Four jaws at 90 degrees hold the end of a steel, stainless or aluminium tube while a laser cutting machine feeds and turns it: outside on tube of 15 to 110 mm, inside on bores of 80 to 217 mm. Each sits on a carrier that travels 50 mm radially; in the shut position the carrier's flat face has a tongue 7.9 mm wide and 2 mm high at 38.5 mm from the axis, and M6 threads at 29 and 48 mm. A jaw presses with 1,060 to 1,390 N by estimate, and the four together pass on the 1,180 N that accelerate a 150 kg bar at 0.8 g and up to 740 N of its weight; fully open it must stay within radius 115 mm, since the chuck enters a 240 mm bore, and 480 jaws are needed a year.

With 50 mm of travel one gripping face covers 100 mm of diameter, but the bores range over 137 mm. The back therefore has two steps, at radii of 59.5 and 39.5 mm when shut. They reach bores of 119 to 219 mm and 79 to 179 mm, and the outer one stops at radius 109.5 mm.

For outside grip the nose shuts to radius 6.5 mm, 1 mm past the smallest tube. It is 10 mm wide with 45 degree flanks, so four noses meet there without touching.

All gripping faces are toothed at 2.5 mm pitch. Taking a tooth grip of 0.5, the weakest clamping holds 1,060 x 0.5 = 530 N a jaw, while feed and weight together ask for √(1,180² + 740²) / 4 = 348 N. The teeth need a hard edge, so the jaw is milled from 42CrMo4 and hardened, and its seat is ground.

An 8 mm groove fits over the carrier's tongue, which takes the radial force. The two M6 heads lie sunk in counterbores, out of the tube's way.

CAD program (FreeCAD, mm):

```python
"""Rear jaw. The nose grips tube of 15 to 110 outside; the two steps grip bores of 80 to 217."""

import FreeCAD as App
import Part
from FreeCAD import Vector

CLEAR = {3: 3.4, 4: 4.5, 5: 5.5, 6: 6.6, 8: 9, 10: 11, 12: 13.5, 16: 17.5}  # ISO 273 medium
SINK = {5: 9.5, 6: 11, 8: 15, 10: 18, 12: 20}  # counterbores for ISO 4762
JAW_SHUT = 6.5
SLIDE_R, JAW_W, JAW_STEP, JAW_SCREW_R = (21, 64), 36, 18, (29, 48)
JAW_NOSE, JAW_GROOVE_PITCH, JAW_GROOVE_W = 10, 2.5, 2  # the grooves leave teeth with tips 0.5 wide
TENON_R, TENON_W, TENON_H = sum(JAW_SCREW_R) / 2, 8, 2  # locates a jaw on its slide and takes its force
JAW_BACK_R = (59.5, 39.5)  # the steps that grip large tube from inside
Y, Z = Vector(0, 1, 0), Vector(0, 0, 1)


def both(size):
    """The two ends of a size that lies about zero."""
    return (-size / 2, size / 2)


def clear(places, d, grip, sink=0):
    """Clearance holes above a face, with counterbores above the grip."""
    holes = [Part.makeCylinder(CLEAR[d] / 2, grip, p) for p in places]
    if sink:
        holes += [Part.makeCylinder(SINK[d] / 2, sink, p + Z * grip) for p in places]
    return holes


def outline(points):
    points = [Vector(*p) for p in points]
    return Part.Face(Part.makePolygon(points + points[:1]))


def spaced(length, pitch):
    """Places of grooves at a pitch, about the middle of a length."""
    count = round(length / pitch)
    return [(k - (count - 1) / 2) * pitch for k in range(count)]


NOSE_GROOVES = [JAW_STEP + z for z in spaced(2 * JAW_STEP - JAW_GROOVE_PITCH, JAW_GROOVE_PITCH)]
STEP_GROOVES = {r: [(k + 0.5) * JAW_STEP + z - JAW_GROOVE_W / 2 for z in spaced(JAW_STEP - JAW_GROOVE_PITCH, JAW_GROOVE_PITCH)] for k, r in enumerate(JAW_BACK_R)}

half = [(JAW_SHUT, JAW_NOSE / 2), (JAW_SHUT + (JAW_W - JAW_NOSE) / 2, JAW_W / 2), (SLIDE_R[1], JAW_W / 2)]
jaw = outline([(x, y, 0) for x, y in half + [(x, -y) for x, y in half[::-1]]]).extrude(Z * (2 * JAW_STEP))

# The stepped back with its teeth, in radius and z; drawn at -x to keep the seam off the jaw
profile = [(0, 0)]
for k, (r, floors) in enumerate(STEP_GROOVES.items()):
    profile.append((r, k * JAW_STEP))
    for z in floors:
        profile += [(r, z), (r - JAW_GROOVE_W, z), (r, z + JAW_GROOVE_W)]
    profile.append((r, (k + 1) * JAW_STEP))
profile.append((0, 2 * JAW_STEP))
back = outline([(-r, 0, z) for r, z in profile]).revolve(Vector(0, 0, 0), Z, 360)
jaw = jaw.common(back)

cuts = []
for z in NOSE_GROOVES:
    points = [(JAW_SHUT + JAW_GROOVE_W / 2, z), *((JAW_SHUT, z + v) for v in both(JAW_GROOVE_W))]
    cuts.append(outline([(x, -JAW_W / 2, h) for x, h in points]).extrude(Y * JAW_W))
cuts.append(Part.makeBox(TENON_W, JAW_W, TENON_H + 0.5, Vector(TENON_R - TENON_W / 2, -JAW_W / 2, 0)))
cuts += clear([Vector(r, 0, 0) for r in JAW_SCREW_R], 6, 11, 2 * JAW_STEP - 11)
for tool in cuts:
    jaw = jaw.cut(tool)

result = jaw.removeSplitter()
Part.show(result)
```
